A four-pole induction rotor needs a conducting cage through its core, joined at both ends. The cage also carries the rotor's balance weights. Datum: front end of the core, on the axis.

- Core: 400 mm long, with 28 closed slots that turn by 10° over that length.
- Slot: 3 mm wide at radius 51, 7 mm at radius 72, corner radii 1.2 and 3 mm.
- Shaft beside the core: 72 mm in front, 54 mm behind.
- The finished rotor slides through a 146 mm bore.
- Balancing is in two planes, with steel washers 6.2 x 14 x 3 mm. On this rotor two neighbouring ones sit at each end, 45° and 67.5° from the top.
- Speed up to 6,000 rpm; nothing may come loose.
- Yearly need: 2,000.

Finished bars would be hard to push into skewed, closed slots, so the cage is die-cast straight into the core. Its metal is rotor aluminium of 99.7%, which is commonly die-cast into such cores. A380 would fill the long bars more easily, but with about 2.5 times the loss, and its pegs would crack in balancing. So the first castings have to be cut open and checked for voids, and the rotor's heat has to be tested.

With four poles and 28 bars, a ring carries 1 / (2 sin 12.9°) = 2.25 times a bar's current. A bar has about 100 mm². The rings are 7 mm thick, from 74 to 144.5 mm across, about 238 mm², so they run no hotter than the bars. Their bore clears the 72 mm shaft by 1 mm, and their outside passes the 146 mm bore.

Each ring has 16 tapered pegs, 8 mm high, on a 90 mm circle. They stand 17.6 mm apart, so 14 mm washers fit on neighbours. A peg that carries a washer is peened to a head of 8.5 mm, which overlaps the 6.2 mm hole. Peening squeezes the free 5 mm of the peg to 2 mm and widens it by half. Rotor aluminium is soft enough for that; A380 stretches only about 3% before it cracks, and a cracked head can let its washer fly off. The soft peg is still strong enough: at 6,000 rpm a washer of 2.9 g pulls outward with about 52 N, which is 2 N/mm² of shear in the peg.

The model, in FreeCAD:

```python
"""Cage, die-cast in rotor aluminium of 99.7%. The pegs that carry a balance weight are peened over it, which A380 would not stand."""

import math
import FreeCAD as App
import Part
from FreeCAD import Vector

STACK_L = 400
STATOR_BORE = 146
AIR_GAP = 0.5
STATOR_SLOTS = 36
ROTOR_D = STATOR_BORE - 2 * AIR_GAP
BARS, BAR_TOP_W, BAR_TOP_ROUND, BAR_FOOT_R, BAR_FOOT_W, BAR_ROUND, BAR_PLAY = 28, 7, 3, 51, 3, 1.2, 0.03
BRIDGE = 0.5  # iron over each bar
BAR_TOP_R = ROTOR_D / 2 - BRIDGE
SKEW = 360 / STATOR_SLOTS
END_RING_D, END_RING_BORE, END_RING_T = 144.5, 74, 7
PEGS, PEG_PCD, PEG_D, PEG_TIP_D, PEG_H = 16, 90, 6, 5, 8
WEIGHT, WEIGHT_PEGS, PEG_HEAD_D = (6.2, 14, 3), (2, 3), 8.5  # balance weights; the balancing run says how many, and on which pegs
X, Y, Z = Vector(1, 0, 0), Vector(0, 1, 0), Vector(0, 0, 1)
ENDS = (App.Placement(Vector(0, 0, 0), App.Rotation(Y, 180)), App.Placement(Vector(0, 0, STACK_L), App.Rotation()))


def polar(r, angle):
    return r * math.cos(math.radians(angle)), r * math.sin(math.radians(angle))


def circle_of(pcd, count, first=0):
    return [polar(pcd / 2, first + 360 * k / count) for k in range(count)]


def outline(points):
    """A closed outline through (u, v) points; a third number rounds that corner."""
    corners = [Vector(p[0], p[1], 0) for p in points]
    stops = []
    for k, point in enumerate(points):
        corner = corners[k]
        if len(point) < 3:
            stops.append([corner])
            continue
        radius = point[2]
        back = (corners[k - 1] - corner).normalize()
        ahead = (corners[(k + 1) % len(corners)] - corner).normalize()
        half = back.getAngle(ahead) / 2
        reach = radius / math.tan(half)
        middle = corner + (back + ahead).normalize() * (radius / math.sin(half) - radius)
        stops.append([corner + back * reach, middle, corner + ahead * reach])
    edges = []
    for k, stop in enumerate(stops):
        if len(stop) == 3:
            edges.append(Part.Arc(*stop).toShape())
        edges.append(Part.makeLine(stop[-1], stops[(k + 1) % len(stops)][0]))
    return Part.Wire(edges)


def half_section(points):
    """The (r, z) section of a round piece."""
    return Part.Face(outline(points).rotated(Vector(0, 0, 0), X, 90))


def bar_points(play=0.0):
    """The tapered section of a rotor slot on +X."""
    half = [(BAR_FOOT_R + play, BAR_FOOT_W / 2 - play, BAR_ROUND - play), (BAR_TOP_R - play, BAR_TOP_W / 2 - play, BAR_TOP_ROUND - play)]
    return [(x, -y, radius) for x, y, radius in half] + half[::-1]


def skewed_bar():
    """One bar of the cage; it reaches 1 into each end ring."""
    start = outline(bar_points(BAR_PLAY)).rotated(Vector(0, 0, 0), Z, -SKEW / STACK_L).translated(Vector(0, 0, -1))
    spine = Part.Wire(Part.makeLine(Vector(0, 0, -1), Vector(0, 0, STACK_L + 1)))
    helix = Part.makeHelix(360 / SKEW * STACK_L, STACK_L + 2, 1).translated(Vector(0, 0, -1))
    sweep = Part.BRepOffsetAPI.MakePipeShell(spine)
    sweep.setAuxiliarySpine(Part.Wire(helix.Edges), True, 0)
    sweep.add(start)
    sweep.build()
    sweep.makeSolid()
    return sweep.shape()


def end_ring():
    """An end ring of the cage, with its balancing pegs."""
    section = half_section([(END_RING_BORE / 2, 0), (END_RING_D / 2, 0), (END_RING_D / 2 - 1, END_RING_T, 2), (END_RING_BORE / 2 + 1, END_RING_T, 2)])
    ring = section.revolve(Vector(0, 0, 0), Z, 360)
    pegs = [Part.makeCone(PEG_D / 2, PEG_TIP_D / 2, PEG_H, Vector(x, y, END_RING_T)) for x, y in circle_of(PEG_PCD, PEGS, 90)]
    return ring.multiFuse(pegs)


def cage_casting():
    bar, ring = skewed_bar(), end_ring()
    rings = [ring.transformed(end.toMatrix()) for end in ENDS]
    bars = [bar.rotated(Vector(0, 0, 0), Z, 360 * k / BARS) for k in range(BARS)]
    return rings[0].multiFuse(rings[1:] + bars)


def weight_places():
    """Where the balance weights lie on the two end rings."""
    pegs = circle_of(PEG_PCD, PEGS, 90)
    return [end * App.Placement(Vector(*pegs[k], END_RING_T), App.Rotation()) for end in ENDS for k in WEIGHT_PEGS]


free, neck = PEG_H - WEIGHT[2], PEG_D - (PEG_D - PEG_TIP_D) * WEIGHT[2] / PEG_H
head = free * (neck ** 2 + neck * PEG_TIP_D + PEG_TIP_D ** 2) / 3 / PEG_HEAD_D ** 2
on_weight = Vector(0, 0, WEIGHT[2])
tips = [Part.makeCylinder(PEG_D / 2, PEG_H, on_weight).transformed(place.toMatrix()) for place in weight_places()]
heads = [Part.makeCylinder(PEG_HEAD_D / 2, head, on_weight).transformed(place.toMatrix()) for place in weight_places()]
cage = cage_casting().cut(tips).multiFuse(heads)

result = cage
Part.show(result)
```
